Close the rear of a drone's battery cage with a door that opens by hand. The datum is the middle of the cage on the tray it stands on; y points to the rear.

The cage is 190 mm wide and 164 high, and its open end is at y = 134. Each side has a threaded hinge point at y = 124, z = 8, for a 4 mm shoulder screw. The roof has two 5.6 mm holes at x = ±82, y = 122, for 5 mm spring plungers that the door carries; their shanks press into 8 mm holes. The tray is 2 mm thick and ends at y = 138 beside the cage, but at y = 145 between x = ±68.

The battery is 180 wide, weighs 7 kg and slides out to the rear just above the tray, so the open door must lie out of its way. Its plug, 36 x 30 mm at z = 124, sticks out 26 mm. Allow 3 g rearward. The battery needs air. 200 a year.

At 3 g the battery pushes with 7 x 9.81 x 3 = 206 N, which hinges and plungers share. A bent sheet is stiff enough, so the door is laser-cut from 1.5 mm 5052, bent and anodised.

Its side returns pass outside the cage with 0.3 mm of play and run down as arms to the hinge holes, 4.2 mm wide. The panel starts 30 mm up. When the door swings back by 100°, flats on the arms lie on the tray and the panel hangs below the battery's path.

Two ears, 20 mm wide, reach over the roof with a gap of 0.8 mm and carry the plungers in 8 mm holes. With the plungers in the roof, the door cannot swing. A notch 42 mm wide, open at the top, lets the door pass the plug. Slots 13 mm wide let air through the panel.

The model, in build123d:

```python
"""Cage door. Its side returns run down to the hinge. Foam pads, not drawn here, are glued inside it close to hinge and ears, and press on the battery."""

from build123d import *

CAGE_W = 190
CAGE_L = 268
CAGE_H = 164
CAGE_T = 1.2
VENT_W = 13
VENT_PITCH = 30
VENT_SHORT = 51
VENT_LONG = 68
VENT_SPLIT = 34
VENT_END_Z = 75
DOOR_T, DOOR_TAB = 1.5, (20, 62, 106)
DOOR_HINGE, DOOR_ARM, DOOR_LOW, DOOR_PLAY, DOOR_ANGLE = (124, 8), 6.5, 30, 0.3, 100  # the door falls open backward, out of the battery's way, until its arms lie on the tray
DOOR_PIN = (4, 2.5, 3)
DOOR_LATCH, DOOR_EAR, DOOR_GAP = (82, 122), 20, 0.8  # two ears reach over the roof, each with a spring plunger
PLUNGER_SHANK = 8
PLUG_Z = 124
PLUG = (36, 26, 30)
UP = (0, 0, 1)
OUT = (1, 0, 0)
ON = (Align.CENTER, Align.CENTER, Align.MIN)
CUT = Mode.SUBTRACT


def at(point, up=UP):
    """The place at a point whose z axis points that way."""
    return Plane(point, z_dir=up).location


def turned(point, angle):
    return tuple(Vector(*point).rotate(Axis.Z, angle))[:2]


def rounded(*corners):
    """A polygon through (x, y) or (x, y, radius) corners."""
    face = Face(Wire.make_polygon([c[:2] for c in corners]))
    for c in corners:
        if len(c) > 2:
            face = face.fillet_2d(c[2], [face.vertices().sort_by_distance(c[:2])[0]])
    return face if face.normal_at().Z > 0 else -face


def beside(path, away, closed=False):
    """The corners of a path that runs so far to the left of this one."""
    points, out = [Vector(*p[:2]) for p in path], []
    for k, p in enumerate(points):
        ways = [(b - a).normalized() for a, b, there in ((points[k - 1], p, k or closed), (p, points[(k + 1) % len(points)], closed or k + 1 < len(points))) if there]
        mitre = (ways[0] + ways[-1]) / (1 + ways[0].dot(ways[-1]))
        out.append((p.X - away * mitre.Y, p.Y + away * mitre.X))
    return out


def bent(path, t, radius):
    """The section of a sheet whose middle follows the path, with one inside bend radius."""
    turns = [0, *(1 if (b[0] - a[0]) * (c[1] - b[1]) > (b[1] - a[1]) * (c[0] - b[0]) else -1 for a, b, c in zip(path, path[1:], path[2:])), 0]
    left, right = ([(*p, radius + t * (turn != side)) if turn else p for p, turn in zip(beside(path, side * t / 2), turns)] for side in (1, -1))
    return rounded(*right, *left[::-1])


def drill(points, along, d, depth):
    """Holes that start at the points."""
    with Locations(*[at(p, along) for p in points]):
        Cylinder(d / 2, depth, align=ON, mode=CUT)


def vents(rows):
    """Rows of slots along x: two short ones and one long one in turn."""
    with BuildSketch() as s:
        for k in range(rows):
            with Locations([(x, (k - (rows - 1) / 2) * VENT_PITCH) for x in ((0,) if k % 2 else (-VENT_SPLIT, VENT_SPLIT))]):
                SlotOverall(VENT_LONG if k % 2 else VENT_SHORT, VENT_W)
    return s.sketch


t, (hinge_y, hinge_z), (tab, tab_low, tab_top) = DOOR_T, DOOR_HINGE, DOOR_TAB
x, y, top = CAGE_W / 2 + DOOR_PLAY + t / 2, CAGE_L / 2 + CAGE_T + t / 2, CAGE_H + DOOR_GAP + t / 2
flat, front = y - 1.5 * t, hinge_y - DOOR_ARM
shut = lambda back, z: tuple(Vector(*DOOR_HINGE) + Vector(*turned((back, z - hinge_z), DOOR_ANGLE)))[:2]  # a point of the open door
with BuildPart() as p:
    with BuildSketch(Plane.XY.offset(DOOR_LOW)):
        add(bent([(-x, flat - t), (-x, y), (x, y), (x, flat - t)], t, t))
    extrude(amount=tab_top - DOOR_LOW)
    for side in (-x, x):
        with BuildSketch(Plane.YZ.offset(side)):
            add(rounded((flat, tab_top), (y - tab, tab_top, 1), (y - tab, tab_low, 1), (hinge_y, tab_low, 1), (hinge_y, DOOR_LOW + 10, 10), (front, DOOR_LOW - 5, 10), (front, hinge_z),
                        shut(0, hinge_z - DOOR_ARM), shut(8, 0), shut(16, 0), (flat, DOOR_LOW)))
            with Locations(DOOR_HINGE):
                Circle(DOOR_ARM)
        extrude(amount=t / 2, both=True)
    with BuildSketch(Plane.XZ.offset(-y)):
        with Locations((0, DOOR_LOW)):
            Rectangle(2 * x - 3 * t, top - 1.5 * t - DOOR_LOW, align=(Align.CENTER, Align.MIN))
    extrude(amount=t / 2, both=True)
    for s in (-1, 1):
        extrude(Plane.YZ.offset(s * DOOR_LATCH[0]) * bent([(y, top - 5 * t), (y, top), (DOOR_LATCH[1] - DOOR_EAR / 2, top)], t, t), amount=DOOR_EAR / 2, both=True)
    with BuildSketch(Plane.XZ.offset(-y)):
        with Locations((0, VENT_END_Z - VENT_PITCH / 2)):
            add(vents(2))
        with Locations((0, PLUG_Z + 20)):
            Rectangle(PLUG[0] + 6, PLUG[2] + 46)
    extrude(amount=t, both=True, mode=CUT)
    drill([(-CAGE_W, *DOOR_HINGE)], OUT, DOOR_PIN[0] + 0.2, 2 * CAGE_W)
    drill([(s * DOOR_LATCH[0], DOOR_LATCH[1], CAGE_H) for s in (-1, 1)], UP, PLUNGER_SHANK, DOOR_GAP + t)

result = p.part
```
